Please draw the clear front of a robot's face, which visitors touch all day. 1,000 a year.

Datum: the middle of the screen. Behind the panel lies a touch display, 208 x 160 outside and 197 x 148 lit. It is bonded to the panel and works through a cover of up to 2 mm. Two cameras with 11 mm lenses look through the panel at ±14, 95 above the datum.

The moulded surround will be made to your outline, and supports the rim on a foam tape. It allows 260 mm of width, 117 below the datum and 115 above.

The panel rides on a tilting head with a small motor, so every gram counts. It should not shatter if a bag swings into it, and it should look like one calm face without holes or sharp corners.

Glass resists scratches better, but it weighs about twice as much and can shatter. Acrylic is lighter and much harder to break, and a laser cuts it to any outline without a tool.

At 1.5 mm it stays under the display's limit of 2 and weighs about 90 g.

The outline is 254 x 222 mm, between an ellipse and a rectangle, with no straight side and no corner. It reaches 114 below the screen's middle and 108 above. That leaves 23 mm of rim beside the display for the tape, only about 4 at the display's upper corners, and about 7 mm above the camera lenses.

The cameras look through the clear sheet, so the panel has no holes where a crack could start or dirt collect.

The model, in CadQuery:

```python
"""Face panel."""

import math
import cadquery as cq

GLASS = (127, -114, 108, (0.68, 0.72))
GLASS_T = 1.5


def squircle(a, low, high, full, mid=0, start=81):
    """A closed outline between ellipse and rectangle, widest at y = mid."""
    points = []
    for k in range(40):
        t = math.radians(start + 9 * k)
        upper = math.sin(t) > 0
        f = full[upper] if isinstance(full, tuple) else full
        r = math.sqrt(2 / (1 + math.sqrt(1 - f * math.sin(2 * t) ** 2)))
        points.append((a * r * math.cos(t), mid + r * math.sin(t) * (high - mid if upper else mid - low)))
    return cq.Workplane("XY").spline(points, periodic=True, parameters=list(range(41)), makeWire=True)


result = squircle(*GLASS, start=-81).extrude(GLASS_T)
```
